The arms of our serving robot hang on a steel cross block, 40 mm high, bolted to the front of an upright square tube, 40 x 40 x 2 mm with inside corners of 2 mm radius. The tube's wall is far too thin for threads, and nobody can reach inside with a spanner. Design what the bolts screw into.

From the middle of the cross block: two M8 bolts, 12 mm above and 12 mm below, through 9 mm holes in the tube's front wall. The tube's open top is 102 mm above, and it is the only way in for fixing anything. A cable hole in the front wall has its centre 118 mm below and needs 16 mm round it. Cables run up the tube, so keep at least 20 mm free from front to back. A nut plate 4 mm thick lies inside the rear wall, over the top 30 mm. The loaded tray pulls forward with 119 N m at worst. The tube is coated after this part is in. Yearly need: 120.

A bar inside the front wall, long enough to reach the tube's mouth, can be welded where a torch gets at it and still carry threads about 100 mm further down. So it is 142 mm long, from 40 mm below the block's middle up to the rim, and ends well above the cable hole.

The cross block tips about its lower edge, 32 mm under the upper bolt and 8 mm under the lower. The upper one then pulls with 119 / (0.032 + 0.008²/0.032) = 3.5 kN. Ten millimetres of S235 give eight turns of M8, ample for that, and leave 26 mm of the tube's 36 mm for cables, or 22 mm at the mouth, where the nut plate lies opposite. At 30 mm wide the bar lies flat between the inside corner radii.

It is sawn from flat bar, its two threads are drilled and tapped in a jig, and it is coated together with the tube, with both threads plugged through the holes in the front wall to keep the paint out.

CAD program (FreeCAD, mm):

```python
"""Nut bar. Inside the tube's front wall, from under the cross block to the tube's mouth. Its front face at y = 0, the cross block's middle at z = 0."""

import FreeCAD as App
import Part
from FreeCAD import Vector

SHOULDER_Z = 1148
COLUMN_TOP = 1250
YOKE_PITCH = 24
NUT_BAR = (30, 10, 40)
SIDES = (1, -1)

YOKE_BOLTS = [(0, u * YOKE_PITCH / 2) for u in SIDES]

wide, thick, below = NUT_BAR
bar = Part.makeBox(wide, thick, COLUMN_TOP - SHOULDER_Z + below, Vector(-wide / 2, 0, -below))
for x, z in YOKE_BOLTS:
    bar = bar.cut(Part.makeCylinder(4, thick + 2, Vector(x, -1, z), Vector(0, 1, 0)))  # M8

result = bar
Part.show(result)
```
